- Closes the unused injector place in the top of a bench instrument's housing; a service engineer takes it off if injectors are fitted.
- Datum: centre of the recess floor. The floor is flat and 50 mm across, and the recess widens upwards by 3° a side.
- The housing's arched top lies 3.0 mm above the floor at the front of the recess and 5.6 mm at the rear.
- A 16 mm hole in the middle of the floor must be covered.
- Two M3 brass threads, 5 mm deep and flush with the floor, sit 13.5 mm left and right of centre.
- Load: a finger's press. Wiped with mild detergent or 70% ethanol.
- It is seen from above and should match the white moulded housing.
- 1,200 a year.

The cover should look like the housing and come off with two screws, so it is moulded in the same PC-ABS. It is a shallow cap, 48 mm across, which leaves 1 mm all round at the recess floor.

At 5.2 mm high it stands at most about 2 mm proud at the front and just below the surface at the rear. A solid disc of that height would sink as it cools, so it is cored from below to a 2 mm skin and a 2 mm rim.

Two bosses reach down to the floor and carry the screws' clamping force straight into it. Each has a 3.4 mm hole and a sink that leaves 1.8 mm under the head. An M3 x 6 cap screw then lies 0.4 mm below the top and takes 4.2 mm of thread.

Sides, core and sinks have 2° of draft, and the top edge is rounded by 1.8 mm.

CAD program (FreeCAD, mm):

```python
"""Port cover."""

import FreeCAD as App
import Part
from FreeCAD import Vector
from math import radians, tan

UP = Vector(0, 0, 1)
DOWN = Vector(0, 0, -1)
CLEAR = {3: 3.4, 4: 4.5, 6: 6.6}
DRAFT = 1
PORT_D = 48
PORT_SCREWS = [(-13.5, 0), (13.5, 0)]


def slope(degrees):
    return tan(radians(degrees))


def on(z, points):
    """A pattern on a level face."""
    return [Vector(x, y, z) for x, y in points]


def boss(points, way, d, height, taper=0):
    if taper:
        return [Part.makeCone(d / 2, d / 2 - height * slope(taper), height, p, way) for p in points]
    return [Part.makeCylinder(d / 2, height, p, way) for p in points]


def drill(shape, points, way, d, depth, taper=0):
    """Holes into a face that looks toward way."""
    return shape.cut(boss(points, way * -1, d, depth, taper))


def make_port_cover():
    height, skin = 5.2, 2
    cover = boss([Vector(0, 0, 0)], UP, PORT_D, height, 2 * DRAFT)[0]
    top_edge = max(cover.Edges, key=lambda e: e.CenterOfMass.z)
    cover = cover.makeFillet(1.8, [top_edge])
    cover = drill(cover, [Vector(0, 0, 0)], DOWN, PORT_D - 2 * skin, height - skin, 2 * DRAFT)
    cover = cover.fuse(boss(on(0, PORT_SCREWS), UP, 11.5, height - 1, -2 * DRAFT)).removeSplitter()
    cover = drill(cover, on(height, PORT_SCREWS), UP, 8.4, height - 1.8, 2 * DRAFT)
    cover = drill(cover, on(0, PORT_SCREWS), DOWN, CLEAR[3], height)
    return cover.removeSplitter()


result = make_port_cover()
Part.show(result)
```
